Up to 200 l/min of air enters a heating chamber at the middle of its rear wall and must be spread evenly over heating elements on both sides. The air comes through a fitting with an M14 x 1 thread that reaches 8 mm into the chamber, its axis 8 above the insulated floor. The elements are 6.5 mm rods at the height of that axis, the nearest 30 to either side. They run forward from the rear wall, and a cross rest for them stands 439 mm from it. The chamber runs at about 300 °C. A screw plug, M14 x 1 and 7 long, is available for the far end. Quantity: 120 a year.

A closed pipe with side holes spreads the air, and plain 304 tube, 16 x 1.5, needs only sawing, drilling and tapping in a jig, then passivating. At 16 mm it rests on the floor along its whole length, so it cannot sag, and it clears the nearest rods by 30 - 8 - 3.25 = 18.75 mm.

Both ends have the same M14 x 1 thread, 9 deep: fitting in one, plug in the other, so the pipe goes in either way round. At 420 long it stops short of the cross rest with room for the plug's head.

Nine holes a side, 2.5 across and 45 apart, blow straight at the elements. The 18 holes total 88 mm², against 133 mm² in the bore. The holes are thus the tighter passage, and pressure stays fairly even along the pipe; much larger holes would let the air leave unevenly.

The model, in build123d:

```python
"""Plenum baffle, drawn upright: z runs along the pipe from one end, and its side holes face -x and +x. In the chamber it lies on the floor, with these holes level."""

from build123d import *

DOWN = (0, 0, -1)
SIDES = (-1, 1)


def seat(point, way, along=None):
    return Plane(point, x_dir=along, z_dir=way).location


BAFFLE_D, BAFFLE_WALL, BAFFLE_L, BAFFLE_THREAD = 16, 1.5, 420, 14  # a plugged pipe that blows sideways across the elements
BAFFLE_HOLE, BAFFLE_PITCH, BAFFLE_HOLES = 2.5, 45, 9
ADD, CUT = Mode.ADD, Mode.SUBTRACT


def revolved(profile):
    """A solid of revolution about z from corners (diameter, z)."""
    return Solid.revolve(Face(Wire.make_polygon([(d / 2, 0, z) for d, z in profile])), 360, Axis.Z)


def turned(profile, seats=None, mode=ADD):
    shape = revolved(profile)
    add([shape.moved(s) for s in seats or [Pos()]], mode=mode)


def rod(d, span, seats=None, mode=ADD, edge=0):
    side = [(d - 2 * edge, span[0]), (d, span[0] + edge), (d, span[1] - edge), (d - 2 * edge, span[1])] if edge else [(d, span[0]), (d, span[1])]
    turned([(0, span[0]), *side, (0, span[1])], seats, mode)


def holes(d, depth, seats):
    rod(d, (-depth, 0), seats, CUT)


with BuildPart() as pipe:
    rod(BAFFLE_D, (0, BAFFLE_L))
    rod(BAFFLE_D - 2 * BAFFLE_WALL, (0, BAFFLE_L), mode=CUT)
    holes(BAFFLE_THREAD, 9, [seat((0, 0, 0), DOWN), Pos(0, 0, BAFFLE_L)])  # M14 x 1
    holes(BAFFLE_HOLE, 2 * BAFFLE_WALL, [seat((s * BAFFLE_D / 2, 0, BAFFLE_L / 2 + (k - (BAFFLE_HOLES - 1) / 2) * BAFFLE_PITCH), (s, 0, 0)) for k in range(BAFFLE_HOLES) for s in SIDES])

result = pipe.part
```
